One half of a toy robot's forearm, split lengthwise through the elbow's axis. Datum: the forearm's axis, and distance forward of the elbow's axis, which is square to it.

At the elbow its top is 14.5 above the axis. The upper arm's wall lies 0.1 over that, 2.85 thick with a 12.25 hole. A 12 × 1.5 rubber ring inside must be squeezed for friction, and the elbow turns ±30° between stops there. Four thin wires come through.

Inside lies a gearmotor, 24 long, 12 across the split and 10 high, its face at 33. In front, a claw turns on a 13 mm hub with 15 mm flanges at 34.9 to 36.2 and 41.4 to 42.7. The motor mustn't carry the claw's side loads. A 6.5 mm button points up at 34, over a switch board, 11.6 × 10 × 0.8, lying 7.9 above the axis from 27.8 to 39.4.

The claw holds 20 g about 80 forward, and motor torque reaches 0.04 N m. 100,000 a year.

Everything inside lies on the split, so the outer half can be a tray of ribs that this half, ribbed alike, closes. I mould it in ABS with 1.6 mm walls, and the ribs draw with the core.

Two 13.25 mm half-bores carry the claw's hub: one in the nose, one in a 1.4 mm bulkhead just ahead of the motor. They are about 10 mm apart. A 0.2 N load 80 mm forward puts 0.2 × 46/10 = 0.9 N on the nose, and little on the motor. The hub's flanges lie between the two, so the claw can't be pulled out or pushed in.

Ribs with 0.1 mm of room cradle the motor and take its torque. The switch board lies on the bulkhead, between two lips, and a slot in the motor's rear rib clamps its two wires. If it were 0.9 mm deep like the outer half's, the two would make 0.9 × 1.8 mm, just the size of two 0.9 mm wires, and hold nothing. So this half's slot is 0.6 mm deep, which squeezes the pair by 0.3 mm.

Half of the elbow's spigot is moulded on, with a 6 mm bore and a flange 1.15 mm behind the wall to squeeze the ring. Two sunk screws close the forearm.

The model, in CadQuery:

```python
"""Right forearm inner.

X runs forward and Y up, with the split on Z = 0. The origin is on the elbow's axis, at the part's top face, 14.5 above the forearm's axis.
The half is drawn toward +Z and mirrored at the end.
"""

import math
import cadquery as cq

WALL = 1.6
RIB = 1.4
RIB_DRAFT = 0.6
FAR = 60  # beyond the outside of any shell
FOREARM_DROP = 14.5
ELBOW_D, ELBOW_DEPTH = 29, 30
CLAW_ARM = [(0, 13.5), (12, 14.6), (16.5, 14.8), (17, 14.45), (17.5, 14.9), (20, 15), (20.6, 14.5), (34, 14), (42, 13), (45, 11)]  # (forward, radius)
SLEEVE_SEAM, SEAM_WIDTH, SEAM_DEPTH = (20.3, 41), 0.8, 0.35
HUB_D = 13
CLAW_MOTOR_X = 33
BUTTON_X = 34
BUTTON_D = 6.5
BUTTON_BOARD = (-6.2, 5.4, -5, 5)
BUTTON_BOARD_Y = 7.9
BUTTON_BOARD_THICK = 0.8
WIRE_D, WIRE_GRIP = 0.9, (CLAW_MOTOR_X - 21, 8.5)  # a slot in the motor's rear rib clamps the button's two wires
WIRE_SQUEEZE = 0.3  # the inner half's slot is so much shallower than the outer half's
TACT_Y = BUTTON_BOARD_Y + BUTTON_BOARD_THICK
BOSS_D, CLEAR_D, WELL_D, WELL_BOSS_D, WELL_FLOOR, REGISTER = 5.5, 2.8, 5.4, 8.2, 2, 1
CLAW_ARM_SCREWS = [(4, -18), (23, -24)]
SPIGOT_D = 12
SPIGOT_BORE = 6
SPIGOT_PLAY = 0.25
FLANGE_D = 16.5
RING_GAP = 1.15
SWIVEL_WALL = 2.8
ARM_FLANGE = 3.4
ELBOW_WALL = SWIVEL_WALL + 0.15
TAB_R, TAB_FLANK, TAB_SLOPE = 11.5, 7.8, 30  # the flange's stop tab: its reach, its flanks' distance from the axis, and their angle


def sin(angle):
    return math.sin(math.radians(angle))


def cos(angle):
    return math.cos(math.radians(angle))


def tan(angle):
    return math.tan(math.radians(angle))


def rect(x0, x1, y0, y1):
    return [(x0, y0), (x1, y0), (x1, y1), (x0, y1)]


def slab(points, z0, z1, draft=0):
    """An outline that narrows by its draft from z0 to z1."""
    return cq.Workplane("XY", origin=(0, 0, z0)).polyline(points).close().extrude(z1 - z0, taper=draft)


def rod(a, b, d):
    """A cylinder from point a to point b, square to Z."""
    way = cq.Vector(*b) - cq.Vector(*a)
    return cq.Workplane(cq.Plane(a, (0, 0, -1), way)).circle(d / 2).extrude(way.Length)


def post(at, z0, z1, d, draft=0):
    """A round post along Z, d across at z0, that widens by its draft toward z1."""
    return cq.Workplane(obj=cq.Solid.makeCone(d / 2, d / 2 + (z1 - z0) * tan(draft), z1 - z0, cq.Vector(*at, z0)))


def rib(x0, x1, y0, y1, z0, z1=FAR):
    """A rib of this outline at its free edge z0, thicker toward its root z1."""
    more = abs(z1 - z0) * tan(RIB_DRAFT)
    return slab(rect(x0 - more, x1 + more, y0 - more, y1 + more), z1, z0, RIB_DRAFT)


PROFILE = cq.Plane((0, 0, 0), (1, 0, 0), (0, 1, 0))  # (x, radius) of a turned body


def turned(*points):
    """A body of revolution about X. Each point is (x, radius)."""
    return cq.Workplane(PROFILE).polyline(points).close().revolve(360, (0, 0, 0), (1, 0, 0))


UPRIGHT = (0, 0, 0), (0, 0, 1), 90  # lays a turned body's axis along Y
ON_Z = (0, 0, 0), (0, 1, 0), -90  # lays it along Z
FOREARM = (0, -FOREARM_DROP, 0)  # in the forearm: X along its axis


def below():
    """All on the far side of the parting."""
    return slab(rect(-300, 300, -300, 300), -FAR, 0)


def well(at, seat=REGISTER + WELL_FLOOR):
    """A screw's well down to its seat, its hole, and the counterbore for the other half's boss."""
    body = turned(
        (seat - 9, 0), (seat - 9, BOSS_D / 2 + 0.1), (REGISTER, BOSS_D / 2 + 0.1), (REGISTER, CLEAR_D / 2),
        (seat, CLEAR_D / 2), (seat, WELL_D / 2), (FAR, WELL_D / 2 + FAR * tan(RIB_DRAFT)), (FAR, 0),
    )
    return body.rotate(*ON_Z).translate((*at, 0))


def spigot(wall, flange=ARM_FLANGE):
    """A swivel's spigot along X, from the face of its own link at 0 through a wall, with its flange and, toward Y, its stop tab."""
    at, rim = wall + RING_GAP, TAB_R + 1
    flank = [(y, (TAB_FLANK - y * sin(TAB_SLOPE)) / cos(TAB_SLOPE)) for y in (TAB_R, 5)]
    tab = [*flank, *[(y, -z) for y, z in reversed(flank)]]
    plane = cq.Workplane("YZ", origin=(-2, 0, 0))
    return (
        plane.circle(FLANGE_D / 2).extrude(at + flange + 3)
        .union(plane.polyline(tab).close().extrude(at + flange + 3, combine=False))
        .intersect(turned((-1, 0), (-1, SPIGOT_D / 2), (at - 0.04, SPIGOT_D / 2), (at + 0.2, rim), (at + flange - 0.4, rim), (at + flange, 0)))
    )


def claw_arm_body(wall=0.0):
    """The elbow's bowl and the round forearm that runs forward from it."""
    r, deep = ELBOW_D / 2 - wall, ELBOW_DEPTH - wall
    bowl = (
        cq.Workplane(PROFILE)
        .moveTo(-deep, 0)
        .threePointArc((-deep + r * 0.3, r * 0.75), (-deep + r + 1, r + 0.7))
        .lineTo(-wall - r * tan(2), r - 0.5)
        .lineTo(-wall, 0)
        .close()
        .revolve(360, (0, 0, 0), (1, 0, 0))
    )
    last = CLAW_ARM[-1][0] - wall
    sleeve = turned((0.5 + wall, 0), *[(min(max(x, 1 + wall), last - 0.5), radius - wall) for x, radius in CLAW_ARM], (last, 0))
    return bowl.rotate(*UPRIGHT).union(sleeve.translate(FOREARM))


def elbow_bore():
    return rod((0, -SWIVEL_WALL - 1.5, 0), (0, 9, 0), SPIGOT_BORE)


def forearm(body, inside, notches, screws, groove):
    room = body(WALL).cut(rib(-ELBOW_D / 2, 11, -SWIVEL_WALL, 1, 0, 20)).cut(inside)
    for at in screws:
        room = room.cut(post(at, 0, FAR, WELL_BOSS_D, RIB_DRAFT))
    part = (
        body()
        .cut(groove)
        .union(turned((-1, 0), (-1, FLANGE_D / 2), (0, FLANGE_D / 2), (0.2, 0)).rotate(*UPRIGHT))
        .union(spigot(ELBOW_WALL).rotate(*UPRIGHT))
        .cut(room)
        .cut(below())
    )
    for notch in notches:
        part = part.cut(notch)
    for at in screws:
        part = part.cut(well(at))
    return part


def claw_arm_notches():
    return [
        elbow_bore(),
        rod((42, 0, 0), (48, 0, 0), HUB_D + SPIGOT_PLAY).translate(FOREARM),
        rod((BUTTON_X, 10, 0), (BUTTON_X, 18, 0), BUTTON_D + 0.5).translate(FOREARM),
    ]


def claw_arm():
    """The right forearm: ribs cradle an N20 gearmotor (12 x 10 x 24) and hold the button's board over it; a bulkhead carries the claw's hub."""
    x, (rear, front, _, wide) = CLAW_MOTOR_X, BUTTON_BOARD
    rear, front, lip = BUTTON_X + rear, BUTTON_X + front, TACT_Y + 1.1
    motor = slab(rect(x - 24.15, x + 0.1, -5.1, 5.1), -1, 6.05, RIB_DRAFT)
    board = slab(rect(rear - 0.1, front + 0.1, BUTTON_BOARD_Y - 0.07, TACT_Y + 0.12), -1, wide + 0.05, RIB_DRAFT)
    grip = slab(rect(-1, RIB + 1, -WIRE_D / 2, WIRE_D / 2), -1, WIRE_D - WIRE_SQUEEZE).translate((*WIRE_GRIP, 0))
    hub = rod((x - 1, 0, 0), (x + 3, 0, 0), HUB_D + SPIGOT_PLAY)
    ribs = rib(x - 25.6, x - 20.5, 2.3, 2.3 + RIB, 3.5, 16)
    for at, span in (
        (WIRE_GRIP[0], (-7.5, WIRE_GRIP[1] + 1.9)),
        (x - 3.4, (-7.5, 1.5)),
        (x + 0.12, (-16, BUTTON_BOARD_Y - 0.02)),
        (rear + 0.6 - RIB, (3, lip)),
        (front - 0.6, (HUB_D / 2 + 0.4, lip)),
    ):
        ribs = ribs.union(rib(at, at + RIB, *span, 0, 16))
    for clear in (motor, board, grip, hub, slab(rect(rear - 2, rear + 2, 4, TACT_Y - 0.4), -1, 2.8)):
        ribs = ribs.cut(clear)
    seam = slab(rect(*SLEEVE_SEAM, -SEAM_WIDTH / 2, SEAM_WIDTH / 2), 5, FAR).translate(FOREARM).cut(claw_arm_body(SEAM_DEPTH))
    return forearm(claw_arm_body, ribs.translate(FOREARM), claw_arm_notches(), CLAW_ARM_SCREWS, seam)


piece = claw_arm()

result = piece.mirror("XY")
```
